A steel drive shaft, 12 mm across (12.5 mm in its middle third, between the steadies) and 1,480 mm long, runs inside a tube of 18 mm bore, left as drawn, in a robot's forearm. At up to 2,650 rpm it would whirl unless steadied at about one third and two thirds of its length; the tube turns too, so the two may differ by 4,500 rpm. Design the steady, two to a robot and 3,000 a year: it carries only some 5 N of shaft weight, is pushed up to a metre into the tube from its end, must stay there, and can't be reached for lubrication afterwards.

Nobody can grease this place again, so the bush is turned from oil-filled sintered bronze. At 4,500 rpm the shaft slides at π × 0.012 × 75 = 2.8 m/s, and with 5 N on it the pressure is negligible.

The bore is 12.05 mm and the length 16 mm. A drawn tube isn't accurate enough for a press fit, so the outside is 17.5 mm, a quarter of a millimetre clear all round. A groove in the middle, 2 mm wide and 15.6 mm across at its floor, takes an O-ring of 15 × 1.5. The ring has 1.2 mm of room for its 1.5 mm cord, a squeeze of a fifth. It grips the tube, takes up the bore's errors and lets the bush line itself up with the shaft.

Under the groove 1.8 mm of bronze remains. Bore, outside and groove are cut in one chucking, and the ends have 0.5 mm chamfers.

The part in OpenSCAD (millimetres):

```openscad
// Steady bush.

$fn = 96;

LEAD = 0.5;                                     // lead-in chamfers
PLAY = 0.05;
STEADY_BUSH = [12 + PLAY, 17.5, 16];            // bore, outside, length
STEADY_GLAND = [15.6, 2];                       // floor diameter, width

// A tube turned about z, with both ends chamfered inside and out.
module turned(bore, outside, length, lead = LEAD) {
    ri = bore / 2;
    ro = outside / 2;
    rotate_extrude()
        polygon([
            [ri + lead, 0], [ro - lead, 0],
            [ro, lead], [ro, length - lead],
            [ro - lead, length], [ri + lead, length],
            [ri, length - lead], [ri, lead]
        ]);
}

module sleeve(bore, outside, z0, z1) {
    rotate_extrude()
        translate([bore / 2, z0])
            square([(outside - bore) / 2, z1 - z0]);
}

groove = STEADY_GLAND[0];
z0 = (STEADY_BUSH[2] - STEADY_GLAND[1]) / 2;
z1 = (STEADY_BUSH[2] + STEADY_GLAND[1]) / 2;

difference() {
    turned(STEADY_BUSH[0], STEADY_BUSH[1], STEADY_BUSH[2]);
    sleeve(groove, STEADY_BUSH[1] + 1, z0, z1);
}
```
